- Holds the shaft between motor and belt in a wafer-cassette lift.
- Datum: shaft axis and foot plate's top. Front is toward the operator, sideways plus toward the platform.
- Foot plate: M4 threads ±12 front to back, ±39.5 sideways. The housing slides ±1 front to back to tension the belt.
- Bearings 8 × 19 × 6: heights 8 to 14 and 34 to 40.
- Pulley hub, 16 across, up to height 3.5; M4 set screws at height 0 face front and plus side. Belt 8 below the plate's top, 25 N peak plus pre-tension.
- Coupling, 25 across, heights 61 to 93, tightened from the front.
- Motor plate, 36 × 68, at height 98: M4 screws ±28 sideways.
- Cover, 18 in front: M3 screws, heights 24/88, ±29.5 sideways.
- Cable clip, 34 to the minus side: M3, height 65, 2 back.
- Room: column 27 behind; cover bar 18 behind, from +40 sideways outward, up to height 12; carriage at +43 sideways above height 64.
- 150 a year.

Both bearings sit in one 19 bore, cut from below in a single pass, so they line up. The upper one stops against a 16 shoulder, and a circlip in a 20 groove holds the lower one.

The belt pulls 19 below the lower bearing, and the bearings are 26 apart, so the upper one takes 25 × 19 / 26 = 18 N plus pre-tension.

Above the bore the body opens to the front in a room 46 wide, where a key reaches the coupling. The 3 thick back wall clears the coupling by 2.5. The side walls are 11 thick and take the motor plate's screws.

The body is 68 wide, 9 clear of the carriage. Only the foot spreads to 90, as a flange 7 high, far below the carriage. Its slots are long enough for the ±1 of belt adjustment, but a straight back edge would touch the cover bar in mid position, and the housing couldn't slide the 1 back that slackens the belt. So 1.5 is milled off that edge from +39 sideways outward, over the flange's full height; this leaves 0.5 to the bar at full travel and 1.25 of metal behind the slot. Two ways 2.5 deep in the underside clear the pulley's set screws and their key.

It is milled from 6061 flat bar.

CAD program (OpenSCAD, mm):

```openscad
// Drive housing.

$fn = 96;
eps = 0.01;

// by thread size
PITCH = [[2, 0.4], [2.5, 0.45], [3, 0.5], [4, 0.7], [5, 0.8], [6, 1]];
CLEAR = [[2, 2.4], [2.5, 2.9], [3, 3.4], [4, 4.5], [5, 5.5], [6, 6.6]];
BLIND_THREAD = [[2, 5], [3, 7], [4, 8], [5, 9.5], [6, 12]];
ADJUST = 2;  // travel in a slotted screw hole
MILLED_R = 6.5;
DRILL_POINT = 0.3;
LEAD_IN = 0.5;
COL_X = [1, 389];
CORNERS = [for (a = [-1, 1], b = [-1, 1]) [a, b]];
SCREW_Y = 115;
JACK_BEARING = [8, 19, 6];
BELT_PITCH = 2;
BELT_TEETH = 122;
PULLEY_TEETH = 30;
BELT_SPAN = (BELT_TEETH - PULLEY_TEETH) * BELT_PITCH / 2;
MOTOR_Y = SCREW_Y + BELT_SPAN;
DRIVE_L = 98;
DRIVE_T = 36;
DRIVE_W = 68;
DRIVE_FLANGE_W = 90;
DRIVE_FLANGE_T = 7;
BAR_RELIEF = 1.5;  // off the flange's back edge, beside the cover bar
BAR_RELIEF_Y = 39;  // the bar begins at 40
DRIVE_SCREWS = [for (c = CORNERS) [c[0] * 12, c[1] * 39.5]];
DRIVE_ROOM_X = 45;
DRIVE_ROOM_W = 46;
DRIVE_BACK = 3;
KEY_WAY_W = 6;
KEY_WAY_DEPTH = 2.5;
DRIVE_COVER_SCREWS = [for (x = [24, 88], s = [-1, 1]) [x, s * 29.5]];
JACK_X = [9, 35];
JACK_SHOULDER = 16;
CIRCLIP_GROOVE = [20, 1.1];
MOTOR_PLATE_SCREWS = [[0, -28], [0, 28]];
TRUNK_CLIP = [66, 205];

first = JACK_X[0] - COL_X[0];
last = JACK_X[1] + JACK_BEARING[2] - COL_X[0];

module block(xs, ys, zs) {
    translate([xs[0], ys[0], zs[0]])
        cube([xs[1] - xs[0], ys[1] - ys[0], zs[1] - zs[0]]);
}

// A rectangle between limits, with rounded corners.
module patch(xs, ys, radius) {
    offset(r = radius)
        translate([xs[0] + radius, ys[0] + radius])
            square([xs[1] - xs[0] - 2 * radius, ys[1] - ys[0] - 2 * radius]);
}

module rod(d, low, high) {
    translate([0, 0, low]) cylinder(d = d, h = high - low);
}

// Blind thread down from z = 0; the tap drill goes three pitches deeper
// and ends in the drill's point.
module tap(m) {
    depth = lookup(m, BLIND_THREAD);
    pitch = lookup(m, PITCH);
    d = m - pitch;
    deep = depth + 3 * pitch;
    rotate_extrude()
        polygon([
            [0, eps], [m / 2, eps], [m / 2, -depth], [d / 2, -depth],
            [d / 2, -deep], [0, -deep - DRILL_POINT * d]
        ]);
}

// An H7 bore with a lead-in, up from z = 0.
module bored_seat(d, depth) {
    rod(d, -eps, depth);
    r = d / 2 + LEAD_IN + eps;
    translate([0, 0, -eps]) cylinder(r1 = r, r2 = 0, h = r);
}

module slot(travel, d) {
    hull()
        for (s = [-1, 1])
            translate([s * travel / 2, 0]) circle(d = d);
}

difference() {
    union() {
        block([-DRIVE_T / 2, DRIVE_T / 2], [-DRIVE_W / 2, DRIVE_W / 2], [0, DRIVE_L]);
        block([-DRIVE_T / 2, DRIVE_T / 2], [-DRIVE_FLANGE_W / 2, DRIVE_FLANGE_W / 2], [0, DRIVE_FLANGE_T]);
    }

    // room for the coupling
    translate([DRIVE_BACK - DRIVE_T / 2, 0, 0])
        rotate([90, 0, 90])
            linear_extrude(DRIVE_T)
                patch([-DRIVE_ROOM_W / 2, DRIVE_ROOM_W / 2], [DRIVE_ROOM_X, 2 * DRIVE_L], MILLED_R);

    bored_seat(JACK_BEARING[1], last);
    rod(JACK_SHOULDER, last - eps, DRIVE_ROOM_X + eps);
    rod(CIRCLIP_GROOVE[0], first - CIRCLIP_GROOVE[1], first);  // DIN 472 19 x 1

    // ways for the pulley's set screws
    block([0, DRIVE_T], [-KEY_WAY_W / 2, KEY_WAY_W / 2], [-eps, KEY_WAY_DEPTH]);
    block([-KEY_WAY_W / 2, KEY_WAY_W / 2], [0, DRIVE_FLANGE_W], [-eps, KEY_WAY_DEPTH]);

    // relief for the cover bar, so that the housing can slide back
    block([-DRIVE_T, BAR_RELIEF - DRIVE_T / 2], [BAR_RELIEF_Y, DRIVE_FLANGE_W], [-eps, DRIVE_FLANGE_T + eps]);

    // slots tension the belt
    for (p = DRIVE_SCREWS)
        translate([p[0], p[1], -eps])
            linear_extrude(DRIVE_FLANGE_T + 2 * eps)
                slot(ADJUST, lookup(4, CLEAR));

    for (p = MOTOR_PLATE_SCREWS)
        translate([p[0], p[1], DRIVE_L]) tap(4);

    translate([TRUNK_CLIP[1] - MOTOR_Y, -DRIVE_W / 2, TRUNK_CLIP[0] - COL_X[0]])
        rotate([90, 0, 0]) tap(3);

    for (p = DRIVE_COVER_SCREWS)
        translate([DRIVE_T / 2, p[1], p[0]])
            rotate([0, 90, 0]) tap(3);
}
```
